A belt drive runs on the outside of a reel trolley's side plate, and people work next to it. This cover keeps fingers, rain and knocks away from it.

- The plate is 468 mm wide and 664 mm high, with 85 mm corners. The origin is its centre.
- Pulleys stand up to 24.5 mm proud: radius 50 at (4, -96), radius 21 at (161, 91), radius 47 at (-140, 108). The belt runs round all three.
- Ten posts with M5 threads, 13.5 mm high and 10 mm across flats, stand at (±212, -180), (±212, 0), (±212, 180) and (±92, ±310).
- The cover may reach 60 mm from the plate.
- It comes off for belt service.
- The need is 150 a year.

An injection tool for a part this large would never pay at 150 a year. A single-sided forming tool does, so I vacuum-form the shell from ABS, with a 2.5 mm wall. It is tough and can be had with a texture that hides scratches.

Forming asks for draft and soft edges. The sides lean 4 degrees, and the rim of the main face is rounded by 13 mm. That face is 34 mm high, which leaves 7 mm between its inside and the pulleys. Four raised fields go up to 54 mm and stiffen what would otherwise be a large flat sheet.

At each post the wall dips to a floor 16 mm high, which rests on the 13.5 mm post. The screw heads lie well below the face. These recesses open toward the rim and widen upward, so the shell lifts off its tool. The rim stops 0.5 mm short of the plate, so that the posts carry the shell and not its edge.

CAD program (FreeCAD, mm):

```python
"""Side shell."""

import math
import FreeCAD as App
import Part
from FreeCAD import Vector

SIDES = (-1, 1)


def polar(r, degrees, centre=(0, 0)):
    return centre[0] + r * math.cos(math.radians(degrees)), centre[1] + r * math.sin(math.radians(degrees))


PLATE_SIZE = (468, 664)
PLATE_R = 85
SHELL_WALL, SHELL_SLAB, SHELL_CROWN, SHELL_EDGE, SHELL_DRAFT, SHELL_GAP = 2.5, 34, 54, 13, 4, 0.5
CROWN_FOOT, CROWN_TOP, PAD_SLOPE = (410, 610), (225, 460), 25
PAD_TOP, PAD_SIDE = [(52, 86), (186, 315)], [(55, 64), (215, 298)]
RECESS_FLOOR, RECESS_R, RECESS_FLARE, RECESS_SILL = 16, (9, 17), 9, 6
SHELL_SCREWS = [(s * 212, z) for s in SIDES for z in (-180, 0, 180)] + [(s * 92, t * 310) for s in SIDES for t in SIDES]


def rectangle(w, l):
    """The corners of a centred rectangle, anticlockwise."""
    return [Vector(a * w / 2, b * l / 2, 0) for a, b in ((-1, -1), (1, -1), (1, 1), (-1, 1))]


def outline(points, z, r=0):
    """A closed polygon at height z; r rounds all corners."""
    points = [Vector(p.x, p.y, z) for p in points]
    if not r:
        return Part.makePolygon(points + points[:1])
    arcs = []
    for before, p, after in zip(points[-1:] + points[:-1], points, points[1:] + points[:1]):
        u, v = (before - p).normalize(), (after - p).normalize()
        half = u.getAngle(v) / 2
        reach = r / math.tan(half)
        middle = p + (u + v).normalize() * (r / math.sin(half) - r)
        arcs.append((p + u * reach, middle, p + v * reach))
    edges = []
    for a, b in zip(arcs, arcs[1:] + arcs[:1]):
        edges.append(Part.Arc(*a).toShape())
        edges.append(Part.LineSegment(a[2], b[0]).toShape())
    return Part.Wire(edges)


def hull(circles):
    """The taut outline round circles (x, y, r), given anticlockwise."""
    turns = [math.degrees(math.atan2(b[1] - a[1], b[0] - a[0]) - math.acos((a[2] - b[2]) / math.dist(a[:2], b[:2])))
             for a, b in zip(circles, circles[1:] + circles[:1])]
    edges = []
    for k, a in enumerate(circles):
        b, start, end = circles[(k + 1) % len(circles)], turns[k - 1], turns[k]
        edges.append(Part.Arc(*(Vector(*polar(a[2], t, a)) for t in (start, start + (end - start) % 360 / 2, end))).toShape())
        edges.append(Part.LineSegment(Vector(*polar(a[2], end, a)), Vector(*polar(b[2], end, b))).toShape())
    return Part.Wire(edges)


def midline(path, t):
    """The middle of a sheet of thickness t that lies to the right of path."""
    path = [Vector(x, y, 0) for x, y in path]
    ways = [(b - a).normalize() for a, b in zip(path, path[1:])]
    rights = [Vector(w.y, -w.x, 0) for w in ways]
    return [p + (a + b) * (t / 2 / (1 + a.dot(b))) for p, a, b in zip(path, rights[:1] + rights, rights + rights[-1:])]


def shell_form(inset, below=0):
    """The side shell's outside, or its inside with inset = the wall; below carries the skirt on past the rim."""
    lean, slope = math.tan(math.radians(SHELL_DRAFT)), math.radians(PAD_SLOPE)
    slab, crown = SHELL_SLAB - inset, SHELL_CROWN - inset

    # four raised fields, between which the X lies
    pads = []
    top, side = PAD_TOP + [(-x, y) for x, y in PAD_TOP[::-1]], [(x, -y) for x, y in PAD_SIDE] + PAD_SIDE[::-1]
    for field in (top, side, [(-x, -y) for x, y in top], [(-x, -y) for x, y in side]):
        ring = field[-1:] + field + field[:1]
        pads.append(Part.makeLoft(
            [outline(midline(ring, -2 * (inset / math.cos(slope) + (h - SHELL_SLAB) * math.tan(slope)))[1:-1], h, 10 - inset)
             for h in (slab - 1, crown + 1)], True, True))

    roof = Part.makeLoft([outline(rectangle(*CROWN_FOOT), slab), outline(rectangle(*CROWN_TOP), crown)], True, True)
    roof = roof.common(Part.makeCompound(pads))
    upright = [(-4 - inset / 2, crown - 8), (4 + inset / 2, crown - 8), (12 + inset / 2, crown + 2), (-12 - inset / 2, crown + 2)]
    upright = Part.makePolygon([Vector(x, -PLATE_SIZE[1] / 2, z) for x, z in upright + upright[:1]])
    roof = roof.cut(Part.Face(upright).extrude(Vector(0, PLATE_SIZE[1], 0)))
    level = [(-3 - inset / 3, crown - 12), (3 + inset / 3, crown - 12), (21 + inset / 3, crown + 2), (-21 - inset / 3, crown + 2)]
    level = Part.makePolygon([Vector(-PLATE_SIZE[0] / 2, y, z) for y, z in level + level[:1]])
    roof = roof.cut(Part.Face(level).extrude(Vector(PLATE_SIZE[0], 0, 0)))

    form = Part.makeLoft(
        [outline(rectangle(*(size - 2 * (inset + h * lean) for size in PLATE_SIZE)), h, PLATE_R - inset - h * lean)
         for h in (-below, slab)], True, True)
    form = form.makeFillet(SHELL_EDGE - inset, [e for e in form.Edges if e.CenterOfMass.z > slab - 0.01])
    form = form.fuse(roof).removeSplitter()

    # a scallop for each screw, open toward the rim
    floor, spread = RECESS_FLOOR - inset, (RECESS_R[1] - RECESS_R[0]) / (SHELL_SLAB - RECESS_FLOOR)
    sections = []
    for h in (0, 40):
        r = RECESS_R[0] + 0.7 * inset + h * spread
        sections.append(hull([(0, 0, r), (30, 0, r + RECESS_FLARE)]).translated(Vector(0, 0, h)))
    scallop = Part.makeLoft(sections, True, True)
    for x, y in SHELL_SCREWS:
        way = math.atan2(0, x) if abs(y) < CROWN_FOOT[1] / 2 else math.atan2(y, 0)
        placement = App.Placement(Vector(x, y, floor), App.Rotation(Vector(0, 0, 1), math.degrees(way)))
        form = form.cut(scallop.transformed(placement.toMatrix()))
    sills = [e for e in form.Edges if abs(e.CenterOfMass.z - floor) < 0.01]
    return form.makeFillet(RECESS_SILL - inset, [
        e for e in sills
        if max(abs(e.CenterOfMass.x) - PLATE_SIZE[0] / 2, abs(e.CenterOfMass.y) - PLATE_SIZE[1] / 2) > -2 - inset])


def make_side_shell():
    shell = shell_form(0).cut(shell_form(SHELL_WALL, 1))
    shell = shell.cut(Part.makeBox(2 * PLATE_SIZE[0], 2 * PLATE_SIZE[1], SHELL_GAP, Vector(-PLATE_SIZE[0], -PLATE_SIZE[1], 0)))
    for x, y in SHELL_SCREWS:
        shell = shell.cut(Part.makeCylinder(6 / 2, RECESS_FLOOR + 1, Vector(x, y, 0)))
    return shell


result = make_side_shell()
Part.show(result)
```
